Ninety right-hand propellers a year are needed for ducted ROV thrusters that run at 3,500 rpm and reverse constantly. The propeller sits on a 7 mm shaft and is driven by a cross pin, 3 mm thick and 20 long; with the pin's axis as zero, the nut's washer stops on a shaft step 27 mm ahead, guard vanes begin 29 ahead, and a fixed carrier stands 5 behind. The duct's bore is 102.6 mm. It must give 115 N ahead and 76 N astern on 1.1 N m, with 1.6 at peak, in fresh and sea water that may carry silt.

Twisted blades on a hub suit powder printing: PA12 needs no mould, and it doesn't corrode. The diameter is 100 mm, which leaves 1.3 mm to the duct all round.

Thrust is wanted both ways, so the three blades have symmetric lens sections with 1 mm edges. An 85 mm pitch sets their angle at each radius. The chord grows from 24 mm inside the hub to nearly 60 at the tip, while the thickness falls from 6 to about 2. If each blade carries 38 N at 35 mm radius, its root at the 28 mm hub bends under 38 x 21 = 800 N mm. In a blade 4.5 mm thick at 10 mm radius and 4 at 20, that would be about 20 MPa. That is under half of the 48 MPa that printed PA12 bears once, but these blades reverse constantly. With 13 MPa astern the root would swing by about 17 MPa either way, and printed PA12 bears only some 15 to 20 for a million reversals. That would leave no reserve, so the blade is 6 mm thick at 10 mm radius and 5 at 20. Its root then bears about 12 MPa ahead and 8 astern, a swing of about 10 MPa.

The hub is 30 mm long and ends 2 mm from both neighbours. A slot 3.2 mm wide, open to the rear, drops over the pin. At 1.6 N m the pin presses on the nylon with about 6 MPa.

The part in FreeCAD (millimetres):

```python
"""Right-hand propeller. z runs rearward from the duct's mouth, and the pin's axis lies at z = 41."""

import math
import FreeCAD as App
import Part
from FreeCAD import Vector

PROP_D, PROP_PITCH, BLADES, HUB_D, HUB_Z, PIN_Z, PIN_D, PIN_L = 100, 85, 3, 28, (14, 44), 41, 3, 20
BLADE = [(10, 24, 6), (20, 34, 5), (31, 44, 3.2), (42, 53, 2.4), (52, 58, 1.8)]  # radius, chord, thickness; the root is thick enough for constant reversing
BLADE_EDGE = 1
PROP_SEAT = 7  # the shaft's diameter in the hub; the nut's washer stops on its front step at 2 N m
Z_AXIS = Vector(0, 0, 1)


def half_section(points):
    """(diameter, z) corners as a face to revolve about Z."""
    corners = [Vector(d / 2, 0, z) for d, z in points]
    return Part.Face(Part.makePolygon(corners + corners[:1]))


def blade_section(radius, chord, thickness):
    """A lens section that works both ways, set at the pitch angle of its radius."""
    angle = math.atan(PROP_PITCH / (2 * math.pi * radius))

    def point(u, v):
        return Vector(
            radius,
            u * math.cos(angle) - v * math.sin(angle),
            sum(HUB_Z) / 2 + u * math.sin(angle) + v * math.cos(angle),
        )

    a, b = point(-chord / 2, -BLADE_EDGE / 2), point(chord / 2, -BLADE_EDGE / 2)
    c, d = point(chord / 2, BLADE_EDGE / 2), point(-chord / 2, BLADE_EDGE / 2)
    return Part.Wire([
        Part.Arc(a, point(0, -thickness / 2), b).toShape(),
        Part.LineSegment(b, c).toShape(),
        Part.Arc(c, point(0, thickness / 2), d).toShape(),
        Part.LineSegment(d, a).toShape(),
    ])


front, rear = HUB_Z
blade = Part.makeLoft([blade_section(*row) for row in BLADE], True, False, False, 8)
# the cylinder's seam is turned away from the blade's tip
blade = blade.common(Part.makeCylinder(PROP_D / 2, 2 * rear).rotated(Vector(), Z_AXIS, 180))

hub = half_section([(PROP_SEAT + 0.2, front), (HUB_D - 4, front), (HUB_D, front + 3), (HUB_D, rear), (PROP_SEAT + 0.2, rear)]).revolve(Vector(), Z_AXIS, 360)
propeller = hub.multiFuse([blade.rotated(Vector(), Z_AXIS, i * 360 / BLADES) for i in range(BLADES)])

# the drive pin's slot
slot_x, slot_y = PIN_D + 0.2, PIN_L + 1
propeller = propeller.cut(Part.makeBox(slot_x, slot_y, rear, Vector(-slot_x / 2, -slot_y / 2, PIN_Z - PIN_D / 2)))

result = propeller
Part.show(result)
```
